A robot arm stands on a lifting column, and its mounting plate has to come off and be shimmed square. You design the plate that ends the column below it. Take the column's centre as datum. The column is a 150 mm square steel tube. The mounting plate has four M10 threads at x = ±55, y = ±93, reached from below with cap screws whose heads are 16 in diameter; shims of 1 mm lie between. Cables come up the middle and need a passage 100 in diameter. A sheet guard leaves room to y = ±110, and nothing may pass x = 90. The arm tips the joint with up to 1,534 Nm in any direction. Production is 100 a year, indoors.

The worst case tips the joint across a diagonal. Along x alone a screw would take 1,534 / 0.22 = 7.0 kN, along y 1,534 / 0.372 = 4.1 kN; between the two, one screw takes √(7.0² + 4.1²) = 8.1 kN.

The flange is 15.88 mm S235 plate, laser cut and welded to the tube. It measures 160 by 216. Along x it overhangs the tube by 5 mm, a ledge for the weld. Along y it overhangs by 33, so the screws sit 18 mm outside the tube's wall and their heads keep 10 mm from it.

That 18 mm lever bends the overhang with 146 Nm at the worst screw. Over half the plate's length, 80 mm, the stress is 146,000 / 3,360 = 43 MPa. The holes are 11 in diameter, which lets the mounting plate settle on its shims. The cable hole is 100, and the corners have an 8 mm radius.

CAD program (build123d, mm):

```python
"""Column flange."""

import math
from build123d import *

FOOT_BORE = 100
PLATE_T = 15.88
FLANGE = (160, 216)
FLANGE_SCREWS = (110, 186)
CLEARANCE = {3: 3.4, 4: 4.5, 5: 5.5, 6: 6.6, 8: 9, 10: 11, 12: 13.5, 14: 15.5}


def outline(points):
    """A face through (x, y) or (x, y, c): c > 0 chamfers that corner, c < 0 rounds it."""
    corners, runs = [Vector(*p[:2]) for p in points], []
    for k, p in enumerate(points):
        c, here = (p[2] if len(p) > 2 else 0), corners[k]
        back, on = (corners[k - 1] - here).normalized(), (corners[(k + 1) % len(points)] - here).normalized()
        half = math.acos(max(-1, min(1, back.dot(on)))) / 2
        setback = c if c >= 0 else -c / math.tan(half)
        runs.append((here + back * setback, here + (back + on).normalized() * (c - c / math.sin(half)) if c < 0 else None, here + on * setback))
    edges = []
    for (start, middle, end), following in zip(runs, runs[1:] + runs[:1]):
        if middle is not None:
            edges.append(Edge.make_three_point_arc(start, middle, end))
        elif (end - start).length > 1e-6:
            edges.append(Edge.make_line(start, end))
        if (following[0] - end).length > 1e-6:
            edges.append(Edge.make_line(end, following[0]))
    face = Face(Wire(edges))
    return face if face.normal_at().Z > 0 else -face


def profile(*points):
    """Half the section of a round piece, as (radius, z), ready to revolve about Z."""
    return Plane.XZ * outline(points)


def oblong(x0, y0, x1, y1, c=0):
    return [(x0, y0, c), (x1, y0, c), (x1, y1, c), (x0, y1, c)]


def cutter(*points):
    return Solid.revolve(profile(*points), 360, Axis.Z)


def hole(d, depth):
    """Holes go down from z = 0."""
    return cutter((0, 1), (d / 2, 1), (d / 2, -depth), (0, -depth))


def drill(tool, spots):
    add([spot * tool for spot in spots], mode=Mode.SUBTRACT)


def spots_at(points, z, flip=False):
    return [Location((x, y, z), (180 * flip, 0, 0)) for x, y in points]


def grid(dx, dy, x=0, y=0):
    return [(x + i * dx / 2, y + j * dy / 2) for i in (-1, 1) for j in (-1, 1)]


def make_plate(points, t, *holes):
    """A flat plate; holes are (diameter, centres)."""
    with BuildPart() as plate:
        extrude(outline(points), t)
        for d, centres in holes:
            drill(hole(d, t), spots_at(centres, t))
    return plate.part


w, h = FLANGE

result = make_plate(oblong(-w / 2, -h / 2, w / 2, h / 2, -8), PLATE_T, (FOOT_BORE, [(0, 0)]), (CLEARANCE[10], grid(*FLANGE_SCREWS)))
```
